- A shelf between two drawers in an outdoor parcel module. The drawers hang on the case's sides, not on it.
- Datum: the module's middle, and the shelf's underside. Sizes in mm; drawers open toward -y.
- Case: side walls' inner faces at x = ±258, back wall's at y = 208.
- Drawer fronts end at y = -210. The gap between them runs from 2 below datum to 6 above, and the shelf's edge shows in it.
- The upper drawer's slides start 22.5 above datum.
- A self-adhesive hollow seal, 10 x 10, sticks to the shelf's underside from y = -196.5 to -186.5. The lower drawer's front presses on it with about 10 N.
- A lock carrier stands on the shelf, with M4 threads at x = ±25, y = 180. It pulls forward with 300 N when someone tugs at the drawer.
- The shelf is lowered in past studs that stand 17 out of the back wall at x = ±20.
- Leads rise in both rear corners, within 45 of the side walls.
- 20 a year.

With no drawer weight on it, the shelf has three tasks: to tie the case together, to hold the lock and to carry the lower drawer's seal. A 1 mm sheet of 5052, laser-cut, folded and powder-coated, is enough.

Flanges 15 mm high turn up at both sides, below the slides, and at the back. Six rivets hold them. The back flange bends when it is pulled forward, so only the four rivets at the sides count: a 300 N tug puts about 75 N of shear on each, which a 3 mm rivet bears easily.

The front edge is seen, and hands come near it. An open hem makes it blunt and stiff. It is 4 mm thick, ends at y = -208, and leaves 2 mm to the fronts above and below.

The rear edge follows what passes it. In the middle, 70 mm is cut back to y = 189, so the shelf drops past the studs. Each corner is open for 45 mm for the leads. Two 5.4 mm holes take M4 clinch nuts, since 1 mm of sheet can't hold a thread.

The model, in FreeCAD:

```python
"""Divider."""

import math
import FreeCAD as App
import Part
from FreeCAD import Vector

BODY_Y = 210  # the drawer fronts' outer faces lie at y = -210
MODULE_X = 275
CHEEK_T = 16
FRONT_T = 16
CASE_T = 1
HEM_L = 12
FLANGE_L = 15
CASE_BACK = 208
CASE_MOUTH = -186.5
SLIDE_L = 375
OVERTRAVEL = 1.5
FOOT_X = 25
FOOT_REACH = 28
RIVET_HOLE = 3.1
RIVET_RISE = 9
RIVET_X = 100
RIVET_Y = 90
CASE_X, FRONT_BACK = MODULE_X - CHEEK_T, FRONT_T - BODY_Y
CASE_IN = CASE_X - CASE_T
SLIDE_START = FRONT_BACK + OVERTRAVEL + 0.5
BOTH = (-1, 1)
X, Y, Z = Vector(1, 0, 0), Vector(0, 1, 0), Vector(0, 0, 1)
XZ = App.Rotation(X, 90)
YZ = App.Rotation(Vector(1, 1, 1), 120)


def corners(dx, dy, at=(0, 0)):
    return [(at[0] + i * dx / 2, at[1] + j * dy / 2) for i in BOTH for j in BOTH]


def block(xs, ys, zs):
    """A box between limits."""
    return Part.makeBox(abs(xs[1] - xs[0]), abs(ys[1] - ys[0]), abs(zs[1] - zs[0]), Vector(min(xs), min(ys), min(zs)))


def holes(d, at, way, reach=8):
    """Holes through a wall, along way at each place."""
    return [Part.makeCylinder(d / 2, 2 * reach, p - way * reach, way) for p in at]


def left(way):
    return Vector(-way.y, way.x, 0)


def strip(points, t, r):
    """The section of a folded sheet, from the corners of its middle line, its thickness and its inside radius."""
    points, sides = [Vector(x, y, 0) for x, y in points], []
    ways = [(b - a).normalize() for a, b in zip(points, points[1:])]
    for off in (t / 2, -t / 2):
        here, edges = points[0] + left(ways[0]) * off, []
        begin = here
        for corner, a, b in zip(points[1:], ways, ways[1:]):
            run = (r + t / 2) * math.tan(math.acos(a.dot(b)) / 2)
            start, end = corner - a * run + left(a) * off, corner + b * run + left(b) * off
            if (start - here).Length > 1e-6:
                edges.append(Part.LineSegment(here, start).toShape())
                side = math.copysign(1, a.cross(b).z)
                centre = corner - a * run + left(a) * (side * (r + t / 2))
                middle = centre + (start + end - centre * 2).normalize() * (start - centre).Length
                begin = start
            else:
                # two bends in a row make one arc
                edges.pop()
                middle = here
            edges.append(Part.Arc(begin, middle, end).toShape())
            here = end
        sides.append([*edges, Part.LineSegment(here, points[-1] + left(ways[-1]) * off).toShape()])
    caps = [Part.LineSegment(p + left(w) * (t / 2), p - left(w) * (t / 2)).toShape() for p, w in ((points[0], ways[0]), (points[-1], ways[-1]))]
    return Part.Face(Part.Wire([*sides[0], caps[1], *reversed(sides[1]), caps[0]]))


def fold(turn, way, points, t, r, span):
    """Extrudes a folded section over span, along the axis that is square to its plane."""
    section = strip(points, t, r)
    section.Placement = App.Placement(way * span[0], turn)
    return section.extrude(way * (span[1] - span[0]))


def pan(half, height, t):
    """The middle line of a U whose outside is 2 x half wide and stands on 0."""
    rise = math.copysign(t / 2, height)
    return [(t / 2 - half, height), (t / 2 - half, rise), (half - t / 2, rise), (half - t / 2, height)]


CLINCH_M4_HOLE = 5.4
SIDE_FLANGE_END = SLIDE_START + SLIDE_L
FOOT_HOLES = [Vector(s * FOOT_X, CASE_BACK - FOOT_REACH, 0) for s in BOTH]


def hem(edge, level, t, way):
    """Ends a sheet's middle line in an open hem. The sheet lies at level and reaches to edge; the hem folds toward way."""
    crown = edge - math.copysign(t / 2, edge)
    return [(crown - math.copysign(HEM_L, edge), level + 3 * t * way), (crown, level + 3 * t * way), (crown, level)]


def make_divider():
    """z = 0 is its underside. Its hem shows in the gap between two fronts; its rear corners are cut away for the cables, and its rear edge for the locks' studs."""
    t, wide = CASE_T, CASE_X - 5 * CASE_T
    part = fold(XZ, Y, pan(CASE_IN, FLANGE_L, t), t, t, (CASE_MOUTH, SIDE_FLANGE_END - 1))
    sheets = [fold(YZ, X, hem(2 - BODY_Y, t / 2, t, 1) + [(0, t / 2)], t, t, (-wide, wide))]
    for span in ((45 - CASE_IN, -35), (35, CASE_IN - 45)):
        sheets.append(fold(YZ, X, [(0, t / 2), (CASE_BACK - t / 2, t / 2), (CASE_BACK - t / 2, FLANGE_L)], t, t, span))
    sheets.append(block((-35, 35), (0, CASE_BACK - 19), (0, t)))
    part = part.multiFuse(sheets).removeSplitter()
    cuts = holes(CLINCH_M4_HOLE, FOOT_HOLES, Z)
    cuts += holes(RIVET_HOLE, [Vector(x, y, RIVET_RISE) for x, y in corners(2 * CASE_IN, 2 * RIVET_Y)], X)
    cuts += holes(RIVET_HOLE, [Vector(s * RIVET_X, CASE_BACK, RIVET_RISE) for s in BOTH], Y)
    return part.cut(cuts)


result = make_divider()
Part.show(result)
```
